Visible upper part of a robot vacuum's bumper, painted to match the body.
- Datum: floor under the robot's centre; x forward, z up. The bumper's round front is centred on x 3.
- It moves back 4 mm when hit. Behind it the fixed rear wall ends at x −1; the deck's edge has radius 132 with its top at z 68, and a ledge at z 65 runs under the bumper's rim. The ledge ends at radius 140.6 about x −2, and ahead of x 136 it is cut away for 10 mm to each side of the middle.
- A lower rail carries it on four posts with tops at z 52, radius 146.5 about x 3, at ±44° and ±76°.
- A dark window, 1.8 mm thick, fills the front out to 81° each side. Its upper edge is at z 53, its outer face at radius 153.9; it needs holding there.
- A receiver lens stands on top at x 141.5: 15 mm across, spigot 12.6. Behind it the deck's edge has a round notch 16.4 mm across, centred on x 137.5.
- Hits: 2.7 kg at 0.25 m/s.
- 100,000 a year.

The shell takes knocks and is seen first, so it is PC-ABS, tough and easy to paint, with a 2 mm wall. It forms a band of radius 156 above the window, with a leg down each side to z 10.2. The ends tuck in on a 40 mm radius toward the rear wall. They stop at x 4, which leaves a 5 mm gap for the 4 mm of travel.

On top, a flat rim from radius 137.5 to 144 covers the ledge with 0.4 mm of air and stays 1.5 mm off the deck when pushed in.

Four bosses hang down to the rail's posts and take 2.2 mm screws from below, out of sight. Holes 7 mm deep would do for the screws, but the 4 mm of solid boss above, 4.8 mm thick on a 2 mm wall, would show as sink marks in the painted shoulder. So the holes are cored on to z 62.5, 10.5 mm deep and just short of the wall, which leaves a ring 1.6 mm thick, thinner than the wall it stands on. That is still more than the 1.2 mm, 60% of the wall, that is usual behind a visible face, so the first painted shells must be looked over for faint marks. Six short fingers behind the band leave a 2 mm slot for the window's upper edge, so it needs no glue.

A round seat 16 mm across carries the lens, with two gussets under it, since people will grab it. The window opening's ends lean 3 degrees so that the mould halves can shut there.

CAD program (build123d, mm):

```python
"""Bumper shell."""

import math
from build123d import *

BASE = 3  # wall of the fixed rear wall, whose profile the rim shares
DRAFT = 1
DEEP_DRAFT = 0.6  # on bosses, ribs and wells
SHUT_DRAFT = 3  # where one half of a mould shuts on the other
END_LAND, END_BEVEL = 0.4, 25  # the inner corner at the end of a tall wall is bevelled, from this land at its foot to nothing at its top
PLAY = 0.2
BIG, SMALL = 2.9, 2.2  # thread-forming screws
PILOT = {BIG: 2.3, SMALL: 1.75}
BOSS = {BIG: 6, SMALL: 4.6}
SIDES = (1, -1)  # left, right
KNOB_X = 141.5
KNOB_D = 16
KNOB_SPIGOT_D = 12.6
RIM_IN, RIM_OUT, RIM_Z, RIM_UNDER = 137.5, 144, 67.5, 65.4
RIM_KNEE = RIM_UNDER - 3  # where the inside of the wall turns toward the rim
SKIRT_R, SKIRT_Z = 149.6, 10.2
BUMPER_END = 4
BUMPER_X = 3
BUMPER_R = 156
BUMPER_WALL = 2
BULGE = ((151.6, 62), (143, 66))  # the bumper's shoulder, from its upright wall to the rim
BULGE_Z, TUCK_R = 54, 40
VISOR_ANGLE, VISOR_TOP, VISOR_T = 81, 51, 1.8  # the bumper's window
VISOR_MID = 35  # its two ends lean by the draft of a shut-off about this height
STRIP_R = 158
RAIL_POST_R, RAIL_POST_ANGLES, RAIL_POST_Z = 146.5, (44, 76), 52
FINGER_ANGLES = (-62, -30, -8, 8, 30, 62)
FOOT = (Align.CENTER, Align.CENTER, Align.MIN)


def polar(r, angle, about=(0, 0)):
    return about[0] + r * math.cos(math.radians(angle)), about[1] + r * math.sin(math.radians(angle))


def pairs(*points):
    """Each point, and its mirror image on the right side."""
    return [(x, side * y) for x, y in points for side in SIDES]


def lean(height, draft=DRAFT):
    return height * math.tan(math.radians(draft))


def oblong(x0, x1, y0, y1, r=0):
    return polygon([(x0, y0), (x1, y0), (x1, y1), (x0, y1)], r)


def polygon(points, r=0):
    with BuildSketch() as outline:
        Polygon(*points, align=None)
        if r:
            fillet(outline.vertices(), r)
    return outline.sketch


def drafted(outline, z0, z1, draft=DRAFT):
    """The outline at z0, narrowing toward z1."""
    face = outline.face() if outline.face().normal_at().Z > 0 else -outline.face()
    rise = Vector(0, 0, abs(z1 - z0))
    body = Solid.extrude_taper(face, rise, draft) if draft else Solid.extrude(face, rise)
    return (body if z1 > z0 else body.mirror(Plane.XY)).moved(Location((0, 0, z0)))


def raise_up(outlines, z0, z1, draft=DRAFT, mode=Mode.ADD):
    """One outline, or a list of them."""
    add([drafted(outline, z0, z1, draft) for outline in (outlines if isinstance(outlines, list) else [outlines])], mode=mode)


def posts(places, d, z0, z1, draft=DEEP_DRAFT, mode=Mode.ADD):
    """Round posts from z0 to z1, d across at z1."""
    height = abs(z1 - z0)
    with Locations(*[Location((x, y, z0), (0 if z1 > z0 else 180, 0, 0)) for x, y in places]):
        if draft:
            Cone(d / 2 + lean(height, draft), d / 2, height, align=FOOT, mode=mode)
        else:
            Cylinder(d / 2, height, align=FOOT, mode=mode)


def holes(places, d, z0, z1, draft=0):
    posts(places, d, z0, z1, draft, Mode.SUBTRACT)


def pilots(places, screw, mouth, floor):
    holes(places, PILOT[screw] - 2 * lean(abs(mouth - floor), DEEP_DRAFT), mouth, floor, DEEP_DRAFT)


def screw_bosses(places, screw, z0, z1, floor=None):
    """Bosses from z0 to z1, cored from their tips down to floor."""
    posts(places, BOSS[screw], z0, z1)
    pilots(places, screw, z1, z0 if floor is None else floor)


def turned(profile, about=(0, 0), start=0, arc=360):
    """A profile of (radius, z) points swept round an upright axis; a pair of points is an arc through the first to the second."""
    with BuildSketch(Plane.XZ) as section:
        with BuildLine():
            here = profile[0]
            for step in [*profile[1:], profile[0]]:
                if isinstance(step[0], tuple):
                    ThreePointArc(here, *step)
                    here = step[1]
                else:
                    Line(here, step)
                    here = step
        make_face()
    return Solid.revolve(section.sketch.face(), arc, Axis.Z).moved(Location((*about, 0), (0, 0, start)))


RAIL_POSTS = pairs(*[polar(RAIL_POST_R, a, (BUMPER_X, 0)) for a in RAIL_POST_ANGLES])


def skirt_r(z):
    return SKIRT_R - lean(z - SKIRT_Z)


def bumper_r(z):
    return BUMPER_R - lean(z - VISOR_TOP)


def rim_body():
    knee = RIM_Z - 4.7
    return turned([(0, SKIRT_Z), (SKIRT_R, SKIRT_Z), (skirt_r(knee), knee), (RIM_OUT, RIM_Z), (0, RIM_Z)])


def rim_room():
    return turned([(0, SKIRT_Z), (SKIRT_R - BASE, SKIRT_Z), (skirt_r(RIM_KNEE) - BASE, RIM_KNEE), (RIM_OUT - 0.8, RIM_UNDER), (RIM_IN, RIM_UNDER),
                   (RIM_IN, RIM_Z - 0.4), (RIM_IN + 0.4, RIM_Z), (0, RIM_Z)])


def bulge(inset=0):
    """The bumper's body: round in front, tucked in on a smaller radius at each end."""
    (r1, z1), (r2, z2) = BULGE
    axis_r = BUMPER_R - TUCK_R

    def profile(less):
        shoulder = ((r1 - 0.75 * inset - less, z1 - 0.7 * inset), (r2 - 0.3 * inset - less, z2 - inset))
        return [(0, SKIRT_Z), (bumper_r(SKIRT_Z) - inset - less, SKIRT_Z), (bumper_r(BULGE_Z) - inset - less, BULGE_Z), shoulder, (0, z2 - inset)]

    end = turned(profile(axis_r), polar(axis_r, VISOR_ANGLE, (BUMPER_X, 0)), VISOR_ANGLE, 60)
    return [turned(profile(0), (BUMPER_X, 0), -VISOR_ANGLE, 2 * VISOR_ANGLE), end, end.mirror(Plane.XZ)]


def end_trim(x, way):
    """The plane of a drafted end face; what is kept lies toward way."""
    return Plane((x, 0, SKIRT_Z), z_dir=(way, 0, -lean(1, DEEP_DRAFT)))


def end_bevels(foot, head, way):
    """What the core takes off the inner corners of two end faces, so that the mould parts aslant across them, from outside at the foot to inside at the head."""
    depth, reach = 2 * BASE, 40
    section = polygon([(0, 0), (-way * reach, 0), (-way * reach, -depth), (way * lean(depth, END_BEVEL), -depth)][::way])
    left = Solid.extrude(Pos(foot) * section.face(), Vector(head) - Vector(foot))
    return [left, left.mirror(Plane.XZ)]


def bumper_bevels():
    tuck_x, tuck_y = polar(BUMPER_R - TUCK_R, VISOR_ANGLE, (BUMPER_X, 0))

    def on_end(z, inset):
        x = BUMPER_END + lean(z - SKIRT_Z, DEEP_DRAFT)
        return x, tuck_y + math.sqrt((bumper_r(z) - BUMPER_R + TUCK_R - inset) ** 2 - (tuck_x - x) ** 2), z

    return end_bevels(on_end(SKIRT_Z, END_LAND), on_end(BULGE_Z, BUMPER_WALL + 0.1), 1)


def visor_wedge(z0, z1, gap=0):
    """The wedge between the bumper's two legs, widest at z0."""
    reach, tip = BUMPER_R + 30, BUMPER_X + gap - lean(VISOR_MID - z0, SHUT_DRAFT - DEEP_DRAFT)
    x, y = polar(reach, VISOR_ANGLE, (tip, 0))
    return drafted(polygon([(tip, 0), (x, -y), (reach, -y), (reach, y), (x, y)]), z0, z1, SHUT_DRAFT)


def gussets(reach):
    return [oblong(KNOB_X - 1, reach, side * 7.6 - 0.9, side * 7.6 + 0.9) for side in SIDES]  # they carry the knob


visor_in = bumper_r(VISOR_TOP) - BUMPER_WALL - VISOR_T - 2 * 0.1
with BuildPart() as finger:  # it backs the window
    add(turned([(visor_in - 1.4, VISOR_TOP - 1), (visor_in, VISOR_TOP - 1), (visor_in + 0.1, VISOR_TOP + 2.2), (BUMPER_R - 1.2, VISOR_TOP + 2.2),
                (BUMPER_R - 1.5, BULGE_Z + 2), (BULGE[0][0] - 1.4, BULGE[0][1] - 0.3)], start=-2, arc=4))
    raise_up(oblong(RIM_OUT, STRIP_R, -0.8, 0.8), BULGE[0][1], VISOR_TOP - 1, mode=Mode.INTERSECT)
with BuildPart() as shell:
    add(bulge())
    add(rim_body())
    posts([(KNOB_X, 0)], KNOB_D, RIM_Z - 6, RIM_Z)
    add(bulge(BUMPER_WALL), mode=Mode.SUBTRACT)
    add(rim_room(), mode=Mode.SUBTRACT)
    split(bisect_by=end_trim(BUMPER_END, 1))
    add(bumper_bevels(), mode=Mode.SUBTRACT)
    add(visor_wedge(SKIRT_Z - 1, VISOR_TOP, 0.4), mode=Mode.SUBTRACT)
    posts([(KNOB_X, 0)], KNOB_D - 0.1, RIM_UNDER, RIM_Z, 0)
    holes([(KNOB_X, 0)], KNOB_SPIGOT_D + PLAY, RIM_Z, RIM_Z - 6)
    with BuildPart(mode=Mode.PRIVATE) as bosses:
        screw_bosses(RAIL_POSTS, SMALL, RIM_Z, RAIL_POST_Z, RAIL_POST_Z + 10.5)  # cored up to the wall, against sink marks in the shoulder
        raise_up(gussets(BUMPER_R + 2), RIM_Z, RIM_Z - 7.5)
        add(bulge(BUMPER_WALL / 2)[0], mode=Mode.INTERSECT)
    raise_up(gussets(RIM_OUT - 0.5), RIM_Z, RIM_Z - 7.5)
    add(bosses.part)
    add([Location((BUMPER_X, 0, 0), (0, 0, angle)) * finger.part for angle in FINGER_ANGLES])

result = shell.part
```
